A lime ring decorates the robot's belly, and this small dark button fills its middle and holds it to the body.

Measure from the front face of the body shell, along the ring's axis. The ring sits on that face, is 15.8 mm across and rises to 2.7 mm at its inner edge. In its middle is a round socket, 8.6 mm across, whose floor is 1.7 mm above the shell; from there a 2.6 mm hole runs down. The shell is 2.0 mm thick with a 2.6 mm hole in line, and its inner side can be reached before the body is closed.

The only loads are a child's fingers, pressing and prying. The button must not come out, since it is small enough to swallow. We need 100,000 a year.

Because it must never come out, the button is fixed from inside. It is one ABS moulding: a domed head on a 2.4 mm post. The post passes ring and shell, and its end is melted into a head 4.2 mm across and 1.1 mm high, wider than the 2.6 mm hole. This clamps 1.7 mm of ring and 2.0 mm of shell in one operation, with no screw or glue.

The button's head is 8.4 mm across, which leaves 0.1 mm all round in the socket, too little for a fingernail. Its rim is 1 mm high and ends level with the ring's inner edge. From there a shallow dome rises 1.5 mm, so a finger slides off it. Pressing loads the socket's floor and not the post.

The model, in build123d:

```python
"""Belly stud. The black middle of the belly ring; its post holds the ring to the shell.
Its axis is y, and its dome looks toward -y; the shell's front face lies at y = -24."""

import math
from build123d import *

WALL = 2.0  # head and body shells
BOSS_DRAFT = 0.6
STAKE_D = 2.4
STAKE_HEAD_D = 4.2
STAKE_HEAD_H = 1.1
BELLY_SEAT_Y = -24.0
BELLY_TOP_Y = -26.7
STUD_R = 4.2
STUD_APEX_Y = -28.2


def slope(degrees):
    return math.tan(math.radians(degrees))


def across(axis, at=0.0):
    """The plane square to an axis; on it x has (y, z), y has (x, z) and z has (x, y)."""
    return {"x": Plane.YZ.offset(at), "y": Plane.XZ.offset(-at), "z": Plane.XY.offset(at)}[axis]


def turned(axis, spot, *steps):
    """A round boss or hole along an axis, through steps of (place, diameter)."""
    def point(at, r):
        return across(axis, at).from_local_coords((spot[0] + r, spot[1]))
    corners = [point(steps[0][0], 0), *(point(at, d / 2) for at, d in steps), point(steps[-1][0], 0)]
    return Solid.revolve(Face(Wire.make_polygon(corners)), 360, Axis(corners[0], across(axis).z_dir))


def post(axis, spot, d, tip, root, draft=BOSS_DRAFT):
    """A drafted boss or core pin, d across at its tip."""
    return turned(axis, spot, (tip, d), (root, d + 2 * abs(root - tip) * slope(draft)))


def stake(spot, root, seat, staked=True):
    """A post along y whose end is melted into a head on the seat; before that it stands longer, with the same volume."""
    steps = [(root, STAKE_D), (seat, STAKE_D), (seat, STAKE_HEAD_D), (seat + 0.5, STAKE_HEAD_D), (seat + STAKE_HEAD_H, STAKE_D)]
    headed = turned("y", spot, *steps)
    return headed if staked else post("y", spot, STAKE_D - 0.1, root + headed.volume / (math.pi * STAKE_D ** 2 / 4), root)


staked = True

with BuildPart() as stud:
    with BuildSketch():
        with BuildLine():
            Polyline((0, STUD_APEX_Y), (0, BELLY_TOP_Y + 1), (STUD_R, BELLY_TOP_Y + 1), (STUD_R, BELLY_TOP_Y))
            TangentArc((0, STUD_APEX_Y), (STUD_R, BELLY_TOP_Y), tangent=(1, 0))
        make_face()
    revolve(axis=Axis.Y)
    add(stake((0, 0), BELLY_TOP_Y, BELLY_SEAT_Y + WALL, staked))

result = stud.part
```
